- Shields two pumps under a drone's tank from crop stems and splashes, from behind and from both sides.
- Datum: the middle of the sump's flat underside; y forward, z up.
- Pumps: each 56 mm square at the top, centred at x = ±30, reaching down to z = -85.
- Screw bosses for 3.5 mm tapping screws at x = ±30, y = -42.
- A float switch's M8 nut sits at y = -39 on the centre line.
- A flow meter fills the space ahead of y = 34.
- The ground is 205 mm below the datum.
- Pumps must stay reachable and cool. Strong sun, chemicals, hose rinsing.
- One a drone, 20,000 a year.

Only three sides need cover, so the guard is a thin shell, open in front and below: air reaches the motors and water runs out. It stops at y = 30, 4 mm short of the flow meter, and leans back from there downward.

I mould it in ASA, which keeps its strength and colour in sunlight. The wall is about 2.2 mm at the top and back; the sides have 2.4 to 2.5 mm where they are nearly upright and 2.1 mm where they slope outward. The shell widens downward from 132 to 188 mm, so it draws off its core without slides. It ends at z = -132, 47 mm below the pumps and 73 mm above the ground.

At the top just a narrow edge is left at each side and a strip behind the pumps, with two screw holes and a notch round the float switch's nut. The 119 mm opening ahead of it lets the guard slip over both mounted pumps, so they needn't be disturbed to take it off.

CAD program (build123d, mm):

```python
"""Pump guard. Shields the pumps from behind and from both sides."""

import math
from build123d import *

Z = Vector(0, 0, 1)
SIDES = (1, -1)
PUMP_X = 30
PUMP_SQUARE = 56
GUARD_SCREWS = [(30, -42), (-30, -42)]
FLOAT_AT = (0, -39)
GUARD_ROWS = [(0, 66, 52), (-42, 68, 54), (-82, 92, 58), (-132, 94, 60)]  # height, half width, half depth
GUARD_WALL, GUARD_FRONT = 2.2, 30


def tan(degrees):
    return math.tan(math.radians(degrees))


def cut(*solids):
    add(list(solids), mode=Mode.SUBTRACT)


def turned(profile, at=Location()):
    """A body of revolution about z from (radius, z) points."""
    return at * Solid.revolve(Face(Wire.make_polygon([(r, 0, z) for r, z in profile])), 360, Axis.Z)


def peg(d, z0, z1, draft=0.0, at=Location()):
    """A round boss or pin, d across at z0, that narrows toward z1 by the draft."""
    return turned([(0, z0), (d / 2, z0), (d / 2 - abs(z1 - z0) * tan(draft), z1), (0, z1)], at)


def pegs(points, d, z0, z1, draft=0.0):
    return [peg(d, z0, z1, draft, Pos(x, y)) for x, y in points]


def outline(points, r=0.0):
    face = Face(Wire.make_polygon([(x, y, 0) for x, y in points]))
    face = face if face.normal_at().Z > 0 else Face(Wire.make_polygon([(x, y, 0) for x, y in points[::-1]]))
    return face.fillet_2d(r, face.vertices()) if r else face


def oblong(length, width, r=0.0):
    return outline([(length / 2, width / 2), (-length / 2, width / 2), (-length / 2, -width / 2), (length / 2, -width / 2)], r)


def prism(face, z0, z1, draft=0.0, at=Location()):
    """The face at z0, carried to z1 and narrowing by the draft."""
    body = Solid.extrude_taper(face, Z * abs(z1 - z0), draft) if draft else Solid.extrude(face, Z * abs(z1 - z0))
    return at * Pos(0, 0, z0) * (body if z1 > z0 else body.mirror(Plane.XY))


def slab(length, width, r, z0, z1, draft=0.0, at=Location()):
    """A block with round corners, of that size at z0, that narrows toward z1 by the draft."""
    if draft < 0:
        grown = abs(z1 - z0) * tan(-draft)
        return slab(length + 2 * grown, width + 2 * grown, r and r + grown, z1, z0, -draft, at)
    return prism(oblong(length, width, r), z0, z1, draft, at)


def faceted(faces, inset=0.0, r=0.0):
    """The body within the faces and their mirror images in x, its edges rounded to r, made smaller all round by inset."""
    body = Solid.make_box(1200, 1200, 1200, Plane((-600, -600, -600)))
    for point, normal in faces:
        (x, y, z), (a, b, c) = point, normal
        for side in SIDES if a else (1,):
            out = Vector(side * a, b, c).normalized()
            body = body.split(Plane(Vector(side * x, y, z) - out * (r or inset), z_dir=out), Keep.BOTTOM)
    return body.offset_3d([], r - inset, kind=Kind.ARC) if r else body


def guard_body(inset=0.0):
    rows = [(z - inset * (not k), a - 1.1 * inset, b - inset) for k, (z, a, b) in enumerate(GUARD_ROWS)]
    return Solid.make_loft([(Pos(0, 0, z) * oblong(2 * a, 2 * b, 14 - inset)).outer_wire() for z, a, b in rows], ruled=True)


GUARD_TRIM = [((0, GUARD_FRONT, 0), (0, 1, -0.05))]

with BuildPart() as guard:
    add(guard_body())
    cut(guard_body(GUARD_WALL))
    add(faceted(GUARD_TRIM), mode=Mode.INTERSECT)
    cut(slab(2 * PUMP_X + PUMP_SQUARE + 3, 100, 5, 0, -3, at=Pos(0, 20)), slab(22, 40, 6, 0, -GUARD_WALL, at=Pos(0, FLOAT_AT[1] + 12)))
    cut(*pegs(GUARD_SCREWS, 3.9, 0, -3))

result = guard.part
```
